The hopper of a paste filler must be covered against dust and splashes, and opened with one hand for refilling.

- The hopper ends in a flat, level ring: 326 mm outside, 309.6 mm inside, 1.2 mm thick. The cover rests on it without any fastening and must not slide off when knocked.
- A bought plastic knob, with a 36 mm base and an M5 thread, goes on top in the centre. Its screw comes from below.
- The product may be at 80 °C, so steam will condense on the underside. The drops should fall back into the hopper.
- Stainless and smooth, for food and daily washing.
- 300 a year, with no press tools.

A round, shallow shape without press tools is a job for spinning. The blank is 0.91 mm 304 sheet, formed over a mandrel, trimmed and polished. The cover weighs about 0.7 kg, light enough for one hand. The 5.5 mm centre hole takes the knob's screw, and serves the tailstock during spinning.

Flat sheet this thin would flap, so the middle is raised 17 mm above the brim: a short steep step, then a gentle rise of 4 mm to a flat seat for the knob. The slope leads drops outwards to the step, which ends at 278 mm diameter, well inside the ring's 309.6 mm opening.

The brim lies on the ring. A 4 mm skirt hangs outside it with 2.5 mm of play all round, so the lid drops on without careful aim but cannot slide off. All corners are rounded, from 40 mm radius near the knob to 2 mm at the skirt.

The part in CadQuery (millimetres):

```python
"""Lid, drawn crown down, as it is spun: in use -Z points up. z = 0 is the underside of the knob's seat."""

import math

import cadquery as cq

LID_SHEET = 0.91
CLEAR = {3: 3.4, 4: 4.5, 5: 5.5, 6: 6.6, 8: 9, 16: 16.5}
RIM_D = 326
LID_RISE = 17


def outline(mandrel, radius, t):
    """Points of the rounded mandrel line, t to its right: start, three per bend, end."""
    headings = [math.atan2(z1 - z0, r1 - r0) for (r0, z0), (r1, z1) in zip(mandrel, mandrel[1:])]

    def beside(point, heading, distance):
        return (point[0] + distance * math.sin(heading), point[1] - distance * math.cos(heading))

    points = [beside(mandrel[0], headings[0], t)]
    for (r, z), a, b, bend in zip(mandrel[1:-1], headings, headings[1:], radius):
        bend = math.copysign(bend, b - a)  # positive where the line turns left
        setback = bend * math.tan((b - a) / 2)
        tangent = (r - setback * math.cos(a), z - setback * math.sin(a))
        centre = beside(tangent, a, -bend)
        points += [beside(centre, h, bend + t) for h in (a, (a + b) / 2, b)]
    points.append(beside(mandrel[-1], headings[-1], t))
    return points


def spin(mandrel, radius, t):
    """Sheet laid over a mandrel of (r, z)."""
    inner = outline(mandrel, radius, 0)
    outer = outline(mandrel, radius, t)[::-1]

    section = cq.Workplane("XZ").moveTo(*inner[0])
    for i in range(1, len(inner) - 1, 3):
        section = section.lineTo(*inner[i]).threePointArc(inner[i + 1], inner[i + 2])
    section = section.lineTo(*inner[-1]).lineTo(*outer[0])
    for i in range(1, len(outer) - 1, 3):
        section = section.lineTo(*outer[i]).threePointArc(outer[i + 1], outer[i + 2])
    section = section.lineTo(*outer[-1]).close()
    return section.revolve(360, (0, 0, 0), (0, 1, 0))


LID = [(CLEAR[5] / 2, 0), (24, 0), (122, 4), (139, LID_RISE), (RIM_D / 2 + 2.5, LID_RISE), (RIM_D / 2 + 2.5, LID_RISE + 4)]
LID_RADII = (40, 25, 6, 2)

result = spin(LID, LID_RADII, LID_SHEET)
```
